An 800 A breaker is switched by hand through a closed cabinet door. This grip turns the spindle by 105 degrees with up to 10 Nm. It must be plain from a distance whether it stands level (ON) or upright (OFF).

Heights are from the door's face:
- The spindle ends in a 12 mm square, up to 57.9 mm. An M6 bolt in its end, with a 14 mm washer, clamps the grip onto a hub whose flat top is at 50.5 mm and 22 mm wide.
- A separate cap, 60 mm across, covers the bolt. Its rim rests at 58 mm. Two legs, 6 mm wide and 24 mm either side of the axis, hook outward at 54.9 mm.
- Padlock ears stand up to 30.5 mm high within 42.5 mm of the axis. Fingers need room above them.
- Nothing may stand out more than 95 mm. To the sides, 180 mm from the axis is free.

600 grips a year.

A long bar shows level or upright at a glance, and gives the hand a lever. The grip is 170 mm long, with 40 mm round ends centred 65 mm from the axis. One hand on one end needs 10 / 0.065 = 154 N; two hands need half of that each.

The curved shape has to be moulded. I choose glass-filled nylon, hollow and open at the back, with 3 mm walls.

The torque passes through a boss with a square hole, 7.5 mm long. The pressure at its corners is about 3 x 10,000 / (7.5 x 12²) = 28 MPa. The boss stands on the hub, and its top is 0.1 mm above the spindle's end, so that the bolt can clamp the plastic and not the steel. A 14 mm washer would not let it: this overlaps the 12.1 mm square hole by only 0.95 mm at the middle of each side, 18 mm² in all. Tightened to just 3 Nm, the bolt pulls with about 3 / (0.2 x 0.006) = 2500 N. That is about 140 MPa, more than moist glass-filled nylon bears, so the washer would sink in and land on the steel. I therefore ask the spindle's designer for a plain M6 x 10 bolt with a loose washer of 18 x 1.6 mm instead, and for threadlocker, because nylon creeps and the bolt's pull fades. Until both are agreed, the bolt still has its 14 mm washer, and no grip must be made. That washer covers the hole's corners and bears on 108 mm², with 23 MPa at 3 Nm. The bolt's 4 mm head then ends at 58 + 1.6 + 4 = 63.6 mm, under the cap's crown, which is 65 mm high inside. With the 14 mm washer, 1.5 mm thick, left on as well, it would reach 65.1 mm and touch.

A recess of 60.6 mm takes the cap, and two windows in its floor let the legs hook behind it.

The back is at 46 mm, 15.5 mm above the padlock ears. The top is at 67 mm.

CAD program (CadQuery, mm):

```python
"""Handle grip."""

import cadquery as cq

KNOB_X, KNOB_D, GRIP_BACK, GRIP_TOP, GRIP_EDGE_R, CAP_D = 65, 40, 46, 67, 3, 60
KNOB_RIM, KNOB_RIM_R, KNOB_DOME_D = 58, 2.2, 34
GRIP_ROWS = [(0, 22.5, 61, GRIP_TOP), (20, 20.5, 60.5, 66), (40, 16, 59, 63.5), (60, 13, 57, 60.5)]  # x, half width, edge, crown
GRIP_WALL = 3
GRIP_FLOOR = 55
CAP_WINDOW = (2, 6.6)
CAP_WINDOW_X = 23.3
SPINDLE_SQUARE = 12
SQUARE_BOSS = 4.5
ROOT_R = 0.8
SIDES = (-1, 1)


def drafted(sketch, top, foot, draft):
    """Extrudes a sketch from a height downward; it narrows toward the foot."""
    return (
        cq.Workplane("XY")
        .placeSketch(sketch)
        .extrude(top - foot, taper=draft)
        .rotate((0, 0, 0), (1, 0, 0), 180)
        .translate((0, 0, top))
    )


def square_boss(body, top):
    """Takes the spindle's square, from the top of a wall downward."""
    foot, across = top - GRIP_WALL - SQUARE_BOSS, SPINDLE_SQUARE + 2 * GRIP_WALL
    boss = cq.Sketch().rect(across, across).vertices().fillet(GRIP_WALL).reset()
    square = (
        cq.Workplane("XY", origin=(0, 0, foot))
        .rect(SPINDLE_SQUARE + 0.1, SPINDLE_SQUARE + 0.1)
        .extrude(top - foot)
    )
    return body.union(drafted(boss, top - 1, foot, 1)).cut(square)


def grip_sections(wall, back):
    """Crowned sections along the grip, drawn in by a wall."""
    wires = []
    for x, half, edge, crown in [(-x, *rest) for x, *rest in GRIP_ROWS[:0:-1]] + GRIP_ROWS:
        foot, top, edge, crown = half - wall, half - wall - 0.5, edge - wall * 0.6, crown - wall
        points = [cq.Vector(*p) for p in ((-top, edge), (-foot, back), (foot, back), (top, edge))]
        outline = [cq.Edge.makeLine(a, b) for a, b in zip(points, points[1:])]
        outline.append(cq.Edge.makeThreePointArc(points[-1], cq.Vector(0, crown), points[0]))
        face = cq.Face.makeFromWires(cq.Wire.combine(outline)[0])
        corners = [v for v in face.Vertices() if abs(v.Y - edge) < 1e-4]
        face = face.fillet2D(max(GRIP_EDGE_R - wall, ROOT_R), corners)
        plane = cq.Plane(origin=(x, 0, 0), xDir=(0, 1, 0), normal=(1, 0, 0))
        wires.append(face.moved(cq.Location(plane)).outerWire())
    return wires


def knob(wall, back):
    """A domed end of the grip, drawn in by a wall."""
    r, rim = KNOB_D / 2 - wall, KNOB_RIM - wall
    profile = (
        cq.Sketch()
        .polygon([(0, back), (r, back), (r - 0.3, rim), (0, rim), (0, back)])
        .vertices(">(1,1,0)")
        .fillet(ROOT_R if wall else KNOB_RIM_R)
        .reset()
        .push([(0, rim - 1)])
        .ellipse(KNOB_DOME_D / 2 - 0.75 * wall, GRIP_TOP - KNOB_RIM + 1)
        .reset()
        .push([(-KNOB_D / 2, rim)])
        .rect(KNOB_D, 2 * KNOB_D, mode="s")
        .reset()
        .clean()
    )
    return cq.Workplane("YZ").placeSketch(profile).revolve(360, (0, 0, 0), (0, 1, 0))


def grip(wall, back):
    return cq.Workplane(obj=cq.Solid.makeLoft(grip_sections(wall, back)))


below, seat = GRIP_BACK - 1, GRIP_FLOOR + GRIP_WALL

hollow = grip(GRIP_WALL, below).cut(
    drafted(cq.Sketch().circle(CAP_D / 2 + GRIP_WALL), GRIP_TOP, GRIP_FLOOR, 3)
)
part = grip(0, GRIP_BACK)
for s in SIDES:
    hollow = hollow.union(knob(GRIP_WALL, below).translate((s * KNOB_X, 0, 0)))
    part = part.union(knob(0, GRIP_BACK).translate((s * KNOB_X, 0, 0)))

part = part.cut(hollow).cut(
    drafted(cq.Sketch().circle((CAP_D + 0.6) / 2), GRIP_TOP + 1, seat, 1)
)
part = square_boss(part, seat)  # its top needs an 18 mm washer under the bolt

cap_windows = (
    cq.Workplane("XY", origin=(0, 0, GRIP_FLOOR))
    .pushPoints([(s * CAP_WINDOW_X, 0) for s in SIDES])
    .rect(*CAP_WINDOW)
    .extrude(seat - GRIP_FLOOR)
)

result = part.cut(cap_windows)
```
